A walking exoskeleton is held to its wearer by a waist belt of padded webbing, 50 mm wide and 3 mm thick. Each belt end must be anchored to a flat metal plate in front of the belly.

The plate has two M4 threads for each end, 24 mm apart, in a line across the belt's width and centred on it. Just beyond the anchor the belt turns back round the wearer's side, so it pulls nearly square off the plate, with up to 300 N. It is sewn fabric: a hole through it must not carry the pull alone, or it will tear.

The anchor lies beside a soft pad's edge, close to clothing, so keep it under 10 mm thick without the webbing. It sees sweat. Quantity: 60 a year.

Webbing holds best when it goes round something, so the anchor is a bar inside a stitched loop. The screws pass through the bar and clamp it, and the loop carries the pull.

I use flat bar of 15 × 6 mm with fully round edges. The webbing then bends on a 3 mm radius, equal to its own thickness, and meets no corner. The bar is 52 mm long and stands 1 mm past the belt on each side, so the whole width bears.

Two 4.5 mm holes, 24 mm apart, pass the M4 screws and leave 5.25 mm of metal on each side. Strength does not set the size: 300 N spread over 50 mm bends the ends beyond the screws with about 500 Nmm. That acts across the 6 mm, where the section through a hole has a modulus of 48 mm³, and gives about 10 MPa. Each screw is pulled with 150 N. If the bar tips on its far edge, both figures may treble, which is still little for 6061 and for M4.

The bar is 6061, sawn, drilled in a jig, tumbled and anodised against sweat.

The model, in CadQuery:

```python
"""Waist bar."""

import cadquery as cq

BELT_SCREW_X = 125
WAIST_BAR = (15, 6, 52)
BELT_SCREWS = [(side * BELT_SCREW_X, z) for side in (-1, 1) for z in (112, 136)]
WAIST_Z = 124
CLEAR = {3: 3.4, 4: 4.5, 5: 5.5, 6: 6.6, 8: 9, 10: 11}

WAIST_BAR_HOLES = [z - WAIST_Z for _, z in BELT_SCREWS[2:]]
size = WAIST_BAR
holes = WAIST_BAR_HOLES
d = CLEAR[4]

wide, thick, long = size
bar = (
    cq.Workplane("XY")
    .slot2D(wide, thick)
    .extrude(long / 2, both=True)
    .copyWorkplane(cq.Workplane("XZ", origin=(0, -thick / 2, 0)))
    .pushPoints([(0, z) for z in holes])
    .hole(d)
)

result = bar
```
